A stacker's load arm runs sideways on two racks, one above the other. An upright shaft joins the two pinions so that the arm cannot tilt.

Measured from the shaft's middle, the same both ways:
- Pinions: pitch radius 50, teeth centred at 232.5, with hubs on their outer sides, in all from 212 to 297. They are bored and keyed to suit.
- Greased bronze bushes in plates 20 thick, whose outer faces lie at 321.5. The plates can be bored up to 55.
- With the load to one side, the racks push the pinions with 16 kN in opposite directions.
- A motor's pinion drives the upper pinion from the side away from the rack, with 4 kN in travel and up to 9 kN against an end stop.
- Speed 38 rpm, back and forth.
- Must be greased from outside, without dismantling.
- 60 a year.

In travel the motor's 4 kN goes half to each rack, so a rack pushes with up to 18 kN and the shaft twists with up to 18 kN x 50 mm = 900 N·m. At worst the upper pinion takes 18 kN from its rack and 4 kN from the motor, both the same way. With the teeth's outward thrust that bends the shaft there with about 1.4 kN·m. At 45 diameter that is 50 MPa of shear and 160 MPa of bending, before the keyways raise it, so I use 42CrMo4 bar bought toughened. The keyways' ends about double the bending, close to the 330 MPa or so that this steel bears in endless turning, so neither load nor motor may grow on this diameter. Against an end stop the motor's 9 kN brings the bending to about 2 kN·m, some 230 MPa, where the steel yields at 650. Between the pinions the shaft winds up by only about 0.65 mm at the teeth, which keeps the arm upright.

One diameter from end to end means the bar is only sawn and ground, with no turning. It finishes at 44.95 to run in the bushes and is 643 long, flush with the plates.

Two keyways, 14 wide and 70 long, lie under the pinions and their hubs. The keys bear about 200 MPa at the full 900 N·m. Each end has an M6 thread for a grease nipple and a cross hole 13 in, which opens inside the bush.

The part in FreeCAD (millimetres):

```python
"""Shift shaft."""

import FreeCAD as App
import Part
from FreeCAD import Vector

PLATE = 20  # the usual plate of chassis, mast and head
BEAM = 100
BEAM_Z = (735, 1170)
BEAM_TOP = BEAM_Z[1] + BEAM
HEAD_MID = (BEAM_Z[0] + BEAM_TOP) / 2  # the running gear is the same above and below
GEAR_Z = 1215
SHAFT_D = 45
SHAFT_PLAY = 0.05
ARM_TOP = 1304
ARM_BOTTOM = 2 * HEAD_MID - ARM_TOP
KEYS = {25: (8, 7, 4, 3.3), 32: (10, 8, 5, 3.3), 45: (14, 9, 5.5, 3.8), 65: (18, 11, 7, 4.4)}  # DIN 6885 by shaft: width, height, depth in shaft, in hub
X = Vector(1, 0, 0)
Z = Vector(0, 0, 1)
SIDES = (-1, 1)


def rod(d, start, way, length):
    return Part.makeCylinder(d / 2, length, start, way)


def blind(d, start, way, depth):
    """A hole with the point that its drill leaves."""
    point = Part.makeCone(d / 2, 0, 0.3 * d, start + way * depth, way)
    return rod(d, start, way, depth).fuse(point)


def key_slot(d, z, length):
    """Outline of a key on the +x side of a shaft, on the floor of its seat."""
    x = d / 2 - KEYS[d][2]
    r = KEYS[d][0] / 2
    low, high = z - length / 2 + r, z + length / 2 - r
    a, b = Vector(x, r, low), Vector(x, r, high)
    c, e = Vector(x, -r, high), Vector(x, -r, low)
    return Part.Face(Part.Wire([
        Part.LineSegment(a, b).toShape(),
        Part.Arc(b, Vector(x, 0, high + r), c).toShape(),
        Part.LineSegment(c, e).toShape(),
        Part.Arc(e, Vector(x, 0, low - r), a).toShape(),
    ]))


SHAFT_L, SHAFT_KEY_Z, SHAFT_KEY_L = ARM_TOP - ARM_BOTTOM + 2 * PLATE, GEAR_Z + 43 - HEAD_MID, 70


def grease_way(shape, d, end, way, to):
    """M6 for a nipple in a pin's end, and a cross hole so far along it."""
    shape = shape.cut(rod(6, end, way, 10))
    shape = shape.cut(blind(5, end, way, to + 3))
    return shape.cut(rod(3, end + way * to, X, d))


shaft = rod(SHAFT_D - SHAFT_PLAY, Vector(0, 0, -SHAFT_L / 2), Z, SHAFT_L)
for s in SIDES:
    shaft = shaft.cut(key_slot(SHAFT_D, s * SHAFT_KEY_Z, SHAFT_KEY_L).extrude(X * 10))
    shaft = grease_way(shaft, SHAFT_D, Vector(0, 0, s * SHAFT_L / 2), Z * -s, 13)

result = shaft.removeSplitter()
Part.show(result)
```
